Design the bearing housing of a pinion that turns a sewing head on a fixed gear. It hangs in a steel plate 15 mm thick. All heights are from the plate's top face.

- The plate has a 36 mm bore, and round it, from below, three M5 threads on a 48 mm circle.
- The pinion's 12 mm shaft runs in two 6001 ball bearings (12 x 28 x 8). The upper one is flush with the plate's top; the lower one ends 32 mm below it, on the pinion's shoulder.
- The fixed gear's top is 37 mm down, and its teeth pass under the housing.
- Tooth force: up to 770 N, 43 mm down. Belt pull: up to 320 N, 13 mm above the plate.

The shaft is pressed in, and the balls must not take the pressing force. The gear is greased; some lint. 120 a year.

Bearing centres are 4 and 28 mm down, so 24 mm apart. The tooth force hangs 15 mm below the lower one, which bears 770 x 39/24 = 1,250 N, and up to 230 N more from the belt. The housing must hold both seats in line.

It is turned and bored from a sawn blank of 6061, then drilled. A 35.96 mm spigot fills the plate's bore over all 15 mm and takes the side load. A flange of 58 mm, 6 mm thick, lies against the plate's underside, with three 5.5 mm holes. Below it the body is 36 mm across, which leaves 4 mm of wall round the bearing and ends 5 mm above the gear.

Each seat is 8 mm deep and 0.01 mm under the bearing's diameter, for a light grip. Between them the bore is 24 mm. Its 2 mm shoulders stop the outer rings, and a tube can pass through it to back the first bearing's inner ring while the shaft is pressed in.

CAD program (OpenSCAD, mm):

```openscad
// Pinion housing, about its own axis; the plate's top face is at z = -195.

$fn = 96;
eps = 0.01;

CLEAR_5 = 5.5;  // ISO 273 medium
RUN = 0.04;  // play of a running fit, off the shaft
RACE = 0.01;  // grip of a bore on a ball bearing

DECK_Z = 605;
TABLE_Z = 900;
CARRIAGE_Z = DECK_Z + 30;
CARRIAGE_T = 15;
GEAR_Z = CARRIAGE_Z + CARRIAGE_T - TABLE_Z;
GEAR_T = 18;
PLATE_Z = [-210, -195];
PINION_ANGLE = 219.6;

GEAR_TOP = GEAR_Z + GEAR_T;
low = GEAR_TOP + 5;
top = PLATE_Z[1];
seat = 28 - RACE;

flange_top = PLATE_Z[0];
flange_low = flange_top - 6;
body_r = 36 / 2;
spigot_r = (36 - RUN) / 2;
flange_r = 58 / 2;
seat_r = seat / 2;
bore_r = 24 / 2;
seat_depth = 8;
c = 0.5;  // chamfer

module holes(diameter, count, start, d, z0, z1) {
    for (k = [0 : count - 1])
        rotate([0, 0, start + 360 * k / count])
            translate([diameter / 2, 0, z0 - eps])
                cylinder(d = d, h = z1 - z0 + 2 * eps);
}

module body() {
    rotate_extrude()
        polygon([
            // lower end
            [seat_r, low + c], [seat_r + c, low],
            [body_r - c, low], [body_r, low + c],
            // flange
            [body_r, flange_low],
            [flange_r - c, flange_low], [flange_r, flange_low + c],
            [flange_r, flange_top - c], [flange_r - c, flange_top],
            [spigot_r, flange_top],
            // upper end
            [spigot_r, top - c], [spigot_r - c, top],
            [seat_r + c, top], [seat_r, top - c],
            // bearing seats and the bore between them
            [seat_r, top - seat_depth], [bore_r, top - seat_depth],
            [bore_r, low + seat_depth], [seat_r, low + seat_depth]
        ]);
}

difference() {
    body();
    holes(48, 3, PINION_ANGLE, CLEAR_5, flange_low, flange_top);
}
```
